A drone's landing legs stand in nylon sockets, each bolted up against a 3 mm aluminium plate by two M5 bolts through an 8 mm thick flange. This part surrounds the bolt inside the flange and carries its pull, about 5 kN at 5 N m of tightening, so that the nylon does not creep and the joint stays tight. The plate above has a 5.5 mm hole; below lies a washer of 15 mm outside and 5.3 mm inside diameter. The hole in the flange can be made to suit, up to 12 mm. The joint gets wet, and 320 sleeves are needed a year.

Nylon under a constant 5 kN would creep and the bolt would go slack, so the load needs a metal path as long as the flange is thick. A slice of tube does it: 6061-T6, 10 mm outside, 2 mm wall, sawn to 8 mm against a stop.

The ring has an area of π/4 × (10² - 6²) = 50 mm². At 5 kN it sees about 100 MPa, well under the alloy's 240 MPa yield.

The 6 mm bore clears the bolt and is wider than the 5.5 mm hole above, so the whole end face bears on the plate. The 15 mm washer reaches 2.5 mm past the sleeve all round and still holds up the flange. Plain square ends are enough, and there is nothing to machine.

CAD program (build123d, mm):

```python
"""Socket sleeve."""

import math
from build123d import *

UP = (Align.CENTER, Align.CENTER, Align.MIN)
PITCH = {3: 0.5, 4: 0.7, 5: 0.8, 6: 1, 8: 1.25, 12: 1, 16: 1.5}
LIMITER_D = 10
LIMITER_WALL = 2
SOCKET_FLANGE = 8


def tan(degrees):
    return math.tan(math.radians(degrees))


def peg(at, along, d, length, mode=Mode.ADD, draft=0):
    """A round boss or hole that starts at a point; with draft it narrows on its way."""
    with Locations(Plane(at, z_dir=along)):
        if draft:
            Cone(d / 2, d / 2 - length * tan(draft), length, align=UP, mode=mode)
        else:
            Cylinder(d / 2, length, align=UP, mode=mode)


def drill(bores):
    """Threads are plain at the major diameter; the tapping drill goes on below them."""
    for bore in bores:
        if bore.thread and bore.thread < bore.depth:
            peg(bore.at, bore.along, round(bore.d - PITCH[bore.d], 1), bore.depth, Mode.SUBTRACT)
        peg(bore.at, bore.along, bore.d, bore.thread or bore.depth, Mode.SUBTRACT)


d = LIMITER_D
wall = LIMITER_WALL
length = SOCKET_FLANGE
bores = ()

with BuildPart() as tube:
    with BuildSketch(Plane.YZ):
        Circle(d / 2)
        Circle(d / 2 - wall, mode=Mode.SUBTRACT)
    extrude(amount=length / 2, both=True)
    drill(bores)

result = tube.part
```
